- Holds a chiller's condenser and fan, and makes the fan draw its air through the fins.
- Datum: the fan's mounting face, the middle of the width, and the base's top.
- Fan, behind the face: 146 mm bore, axis 130.5 mm up, M4 screws 81 mm above and below the axis.
- Fins, in front: 168 mm wide, 250 mm high, from 29 to 81 mm ahead of the face.
- Sixteen 10 mm copper tubes cross the fins and are expanded in place. The rows lie 42 and 68 mm ahead, at 30 mm pitch, with their lowest tubes 30.5 and 15.5 mm up.
- Base and deck are 256 mm apart. M4 screws come through both, 72 mm to each side and 11 mm behind the face.
- The base's front rim stands 81.7 mm ahead.
- Load: fan and condenser, about 2 kg, and up to 31 N from a reservoir on the deck.
- 2,000 a year.

One sheet does three jobs: fan plate, air duct and the condenser's two tube sheets. It is 1.5 mm galvanised steel, cut flat, punched for its collars and bent on a brake.

The plate has a 146 mm hole to match the fan. Two legs run 81 mm forward beside the fins, with about 0.4 mm of gap, so little air slips past. The 27.5 mm between plate and fins lets air from the whole fin area reach the round hole.

Each leg has 16 plain collars for the tubes. A collar gives an expanded tube 2.8 mm of bearing, where the bare sheet would give 1.5 mm. The collars' bore is 10.2 mm, so that a 10 mm tube slides in with 0.2 mm of play and is then expanded until it grips. A press fit's bore of 9.92 mm would be 0.08 mm too small for the tube to enter. The tubes pass through the fins too, so the fins' designer is asked for holes of the same 10.2 mm. The M4 holes have the same collars, tapped, for four turns of thread.

Flanges about 20 mm deep at top and bottom turn back under the deck and onto the base. The reservoir's 31 N acts 11 mm from the bend: 31 × 11 / (164 × 1.5² / 6) = 5.5 MPa. The corners are relieved by 4 mm, because bends in two directions meet there.

CAD program (CadQuery, mm):

```python
"""Shroud. Fan plate whose two legs are the condenser's tube sheets.

The fan's mounting face is at y = 400 and the base's top at z = 25.5; +y points to the front.
"""

import cadquery as cq
from math import cos, radians

FLOOR_Z = 24
FRAME = 1.5
RELIEF = 4
COLLAR_H = 1.3
BASE_TOP = FLOOR_Z + FRAME
DECK_Z = 283
FIN_SIZE = (52, 250)
TUBE_PITCH = 30
TUBES = 16
CONDENSER_AT = (455, 153.5)
ROW_PITCH = TUBE_PITCH * cos(radians(30))
TUBE_AT = [(CONDENSER_AT[0] + (i % 2 - 0.5) * ROW_PITCH, CONDENSER_AT[1] + ((TUBES - 1) / 2 - i) * TUBE_PITCH / 2) for i in range(TUBES)]
SHROUD_X = 86
SHROUD_Y = 400
FAN_Z = 156
FAN_D = 146
FAN_PITCH = 162
WIDE_TUBE = 10


def both(x, *others):
    return [(side * x, v) for side in (1, -1) for v in others]


SHROUD_SCREWS = both(72, 389)
FAN_SCREWS = [(0, FAN_Z + side * FAN_PITCH / 2) for side in (-1, 1)]


def wall(y):
    """Workplane in x and z, at y."""
    return cq.Workplane("XZ", origin=(0, y, 0))


def floor(z):
    return cq.Workplane("XY", origin=(0, 0, z))


def flank(x):
    """Workplane in y and z that looks to the right."""
    return cq.Workplane("YZ", origin=(x, 0, 0))


def collars(body, face, points, side=1, thread=4):
    """Tapped collars that stand on a face of chassis sheet, on that side of its plane."""
    bosses = face.pushPoints(points).circle((thread + FRAME) / 2).extrude(side * COLLAR_H)
    bores = (
        face.workplane(offset=side * COLLAR_H)
        .pushPoints(points)
        .circle(thread / 2)
        .extrude(-side * (COLLAR_H + FRAME))
    )
    return body.union(bosses).cut(bores)


FIN_BORE = WIDE_TUBE + 0.2  # the tubes slide in before they are expanded

y, top = SHROUD_Y + FRAME / 2, DECK_Z - FRAME
end = CONDENSER_AT[0] + FIN_SIZE[0] / 2

# fan plate with the two legs, bent to the front
leg_z, leg_h, leg_y = CONDENSER_AT[1] - FIN_SIZE[1] / 2 + 1, FIN_SIZE[1] - 2, end - SHROUD_Y
legs = (
    cq.Workplane("XY", origin=(0, SHROUD_Y, leg_z))
    .box(2 * SHROUD_X, leg_y, leg_h, centered=(True, False, False))
    .edges("|Z and <Y")
    .fillet(2 * FRAME)
)
between_legs = (
    cq.Workplane("XY", origin=(0, SHROUD_Y + FRAME, leg_z))
    .box(2 * (SHROUD_X - FRAME), leg_y, leg_h, centered=(True, False, False))
    .edges("|Z and <Y")
    .fillet(FRAME)
)

# flanges at floor and deck, bent to the rear
flange_x, flange_y = 2 * (SHROUD_X - RELIEF), SHROUD_Y + FRAME - (y - 20)
flanges = (
    cq.Workplane("XY", origin=(0, y - 20, BASE_TOP))
    .box(flange_x, flange_y, top - BASE_TOP, centered=(True, False, False))
    .edges("|X and >Y")
    .fillet(2 * FRAME)
)
between_flanges = (
    cq.Workplane("XY", origin=(0, y - 20 - FRAME, BASE_TOP + FRAME))
    .box(flange_x, flange_y, top - BASE_TOP - 2 * FRAME, centered=(True, False, False))
    .edges("|X and >Y")
    .fillet(FRAME)
)

shroud = legs.cut(between_legs).union(flanges.cut(between_flanges))
shroud = shroud.cut(wall(SHROUD_Y + FRAME).center(0, FAN_Z).circle(FAN_D / 2).extrude(FRAME))

for side in (-1, 1):  # plain collars, into which the tubes are expanded
    shroud = collars(shroud, flank(side * SHROUD_X), TUBE_AT, side, FIN_BORE)
shroud = collars(shroud, wall(SHROUD_Y + FRAME), FAN_SCREWS, -1)
shroud = collars(shroud, floor(BASE_TOP + FRAME), SHROUD_SCREWS)
shroud = collars(shroud, floor(top - FRAME), SHROUD_SCREWS, -1)

result = shroud
```
